Where a cable enters a motor's connector hood, water jets and dust must stay out. The hood's opening needs a seal that the user can fit a cable through without special tools.

- The cable is round, 5.5 to 6.5 mm thick. Until one is fitted, the entry must be closed.
- The opening is an arch in a 1.5 mm wall, open at the foot. It is 7 mm wide with a round top centred 6 mm above the foot, and 7.6 mm wide at the foot.
- Behind that wall is a slot 2.4 mm deep at the foot and, through the walls' draft, 2.1 mm at a height of 10.4 mm, formed by a second wall with a cable passage of its own. The slot is at least 13 mm wide and 11 mm high.
- Below lies a flat foam seal, on which the part stands.
- The part goes in from below, before the hood is closed, and must stay centred on the opening.
- Each motor has two entries, which makes 40,000 a year.

The seal must stretch round a range of cables and press on two walls, so it is moulded NBR rubber.

The block is 2.8 mm thick for a 2.4 mm slot, and the squeeze of 0.4 mm at the foot and 0.7 mm at the top seals it against the wall. At 9.6 mm wide and 10.4 mm high, it overlaps the opening by 1 mm at each side of the foot and 0.9 mm over the crown. Its flat bottom stands on the foam.

A tongue at the block's foot, 7.4 mm wide, 1.5 mm high and 0.8 mm long, sits in the arch below the cable and keeps the block centred. Into the block, level with the arch's centre, runs a 5 mm blind hole, so even the thinnest cable stretches the rubber by 0.5 mm. The hole ends at a 0.9 mm membrane, which keeps the entry shut until the user cuts it out along the hole's edge with a knife and pushes a cable through. Uncut, it would have to shear over π × 5 × 0.9 = 14 mm², which at some 10 N/mm² takes 140 N, too much for a soft cable pushed by hand. A mere slit or cross would leave flaps 0.9 mm thick, which jam in the second wall: its passage is 5.6 mm wide and clamps the cable, with no room for them. A pin in one half of the mould forms the hole. The two top corners are rounded by 1 mm.

A round collar in the arch would centre the block too, but does not suit the thickest cable: 6.5 mm in a 7 mm arch leaves 0.25 mm on each side for 1 mm of rubber, so the cable would jam or tear the collar. The tongue ends 1.25 mm below that cable. It does not stop the block on its way up, so the block is pushed in only until its bottom is flush with the wall's foot, where the squeeze holds it.

The model, in FreeCAD:

```python
"""Cable grommet. Lies behind the cable opening; the user cuts its membrane to pass the cable. Built flat, with its y up."""

import FreeCAD as App
import Part
from FreeCAD import Vector

ARCH_H = 6  # height of the cable opening's centre
GROMMET_W, GROMMET_H, GROMMET_L, GROMMET_BORE, MEMBRANE = 9.6, 10.4, 2.8, 5, 0.9
TONGUE_W, TONGUE_H, TONGUE_L = 7.4, 1.5, 0.8  # centres the block in the opening, below the cable

grommet = Part.makeBox(GROMMET_W, GROMMET_H, GROMMET_L, Vector(-GROMMET_W / 2, 0, 0))
top_corners = [
    e for e in grommet.Edges
    if e.CenterOfMass.y > GROMMET_H - 0.01 and abs(e.CenterOfMass.x) > GROMMET_W / 2 - 0.01
]
grommet = grommet.makeFillet(1, top_corners)

tongue = Part.makeBox(TONGUE_W, TONGUE_H, TONGUE_L, Vector(-TONGUE_W / 2, 0, -TONGUE_L))
grommet = grommet.fuse(tongue).removeSplitter()

bore = Part.makeCylinder(GROMMET_BORE / 2, GROMMET_L - MEMBRANE, Vector(0, ARCH_H, 0))
grommet = grommet.cut(bore)

result = grommet
Part.show(result)
```
